We need the slanting leg that joins a drone's landing skid to the mounting pad under its hub. Datum: ground level below the hub's centre, x to the right as seen from the front, y to the rear, z up.

- Skid: a 28.6 mm round aluminium tube along y, its axis at x = 282, z = 14.3. The leg's axis meets it at y = -362.
- Pad: a flat aluminium plate, underside at z = 529.2. The leg's axis meets it at x = 141, y = -244. The pad has a 5 mm vent hole there.

Both joints are permanent. For a 2 g landing on one corner, allow 1.1 kN along the leg; in flight part of the tank and batteries hangs from it. It works outdoors in water and smoke. The same leg, turned half round, serves the opposite corner, so a drone has two and we need 100 a year.

The two end points fix a straight leg 547 mm long, leaning 19.6 degrees from upright. I saw it from 25.4 x 1.6 mm round tube in 6061-T6, which welds to the aluminium skid and pad.

Strength is not the limit. The wall's section is 120 mm², so 1.1 kN gives 9 MPa, and a pin-ended tube of this length buckles only at about 19 kN. That leaves room for the softened metal beside the welds and for knocks from the side.

The ends decide the shape. The lower one is coped to the skid's 28.6 mm diameter, so the weld runs round a close joint. The tube is narrower than the skid, so the cope wraps it fully. The upper end is cut level, at a slant to the tube, and lies flat on the pad. It stays open, so the tube breathes through the pad's vent during welding.

CAD program (build123d, mm):

```python
"""Right leg. Front right and rear left, as seen from the front. It is drawn along x, with the origin on the skid's axis."""

import math
from build123d import *

MID = 600  # ground to the hub's mid-height
SHEET = 3.04  # the hub's bottom plate, which lies on the pad
ROOT_H = 126
HUB_FLOOR = MID - ROOT_H / 2
SKID_D = 28.575
SKID_X = 282
SKID_Z = SKID_D / 2
LEG_D, LEG_WALL, LEG_FOOT_Y = 25.4, 1.6, 362
LEG_PAD_T = 4.76
LEG_TOP = HUB_FLOOR - SHEET - LEG_PAD_T


def polar(r, angle):
    return r * math.cos(math.radians(angle)), r * math.sin(math.radians(angle))


def leg_lines(hand):
    """From the skid's axis to the pad, for a leg at +x; hand -1 is the front one, 1 the rear one, 0 the upright one."""
    return Vector(SKID_X, hand * LEG_FOOT_Y, SKID_Z), Vector(*polar(SKID_X, 60 * hand), LEG_TOP)


def leg_plane(hand):
    """The leg's own frame: x along it from the skid's axis, which lies in its xz plane."""
    foot, top = leg_lines(hand)
    along, skid = (top - foot).normalized(), Vector(0, 1, 0)
    return Plane(foot, along, (skid - along * skid.dot(along)).normalized())


hand = -1

foot, top = leg_lines(hand)
own = leg_plane(hand).location.inverse()
with BuildPart() as part:
    with BuildSketch(Plane.YZ):
        Circle(LEG_D / 2)
        Circle(LEG_D / 2 - LEG_WALL, mode=Mode.SUBTRACT)
    extrude(amount=(top - foot).length + LEG_D)
    split(bisect_by=Plane(own * Pos(top)), keep=Keep.BOTTOM)
    with Locations(own * Pos(foot) * Rot(90, 0, 0)):
        Hole(SKID_D / 2)  # coped to the skid

result = part.part
```
